Ten of these fingers, five in each of two swinging jaws, reach under a filled paper sack and carry it. Each hangs from a bar 60 mm high and 25 mm wide, and holds the sack's underside about 150 mm below the bar. The sack's edge may lie 25 mm inward from the bar's middle. The fingers dip between 50 mm conveyor rollers at 115 mm pitch. Together they carry 50 kg and a press force of 960 N from above. A jaw that closes on an obstacle pushes its five fingertips sideways with 710 N in all, at about 160 mm below the bar. Paper must not tear on them, and a bent one should be quick to change. 400 a year.

A bent rod is the simplest finger. Its round sides do not cut the paper, and its tip is chamfered. I use 12 mm 42CrMo4, tempered before bending and nickel plated. It leaves 26 mm each side in the gap between rollers.

From its top the rod runs 194 mm straight, turns through 84° on a 30 mm radius and ends in a 95 mm toe. The toe reaches 121 mm in from the leg, so about 96 mm lies under the sack.

The top 84 mm is threaded M12. It passes through the bar and takes a nut above and below, so its height can be set and it changes with two spanners. The thread's root is the weakest place. Sack and press together give 146 N × 0.121 m, or about 190 MPa there; a stalled jaw gives about 240 MPa when five share it. One finger that takes the whole 710 N will bend, and is treated as a spare part.

The part in CadQuery (millimetres):

```python
"""Tine. From its threaded end along +z; the toe bends toward -x."""

import math

import cadquery as cq

TINE_D = 12
TINE_LEG = 194
TINE_TOE = 95
TINE_BEND = 84
TINE_R = 30

bend = math.radians(TINE_BEND)
path = (
    cq.Workplane("XZ")
    .lineTo(0, TINE_LEG)
    .tangentArcPoint((-TINE_R * (1 - math.cos(bend)), TINE_R * math.sin(bend)))
    .polarLine(TINE_TOE, 90 + TINE_BEND)
)

tine = (
    cq.Workplane("XY")
    .circle(TINE_D / 2)
    .sweep(path)
    .faces("%PLANE")
    .edges()
    .chamfer(1)
)

result = tine
```
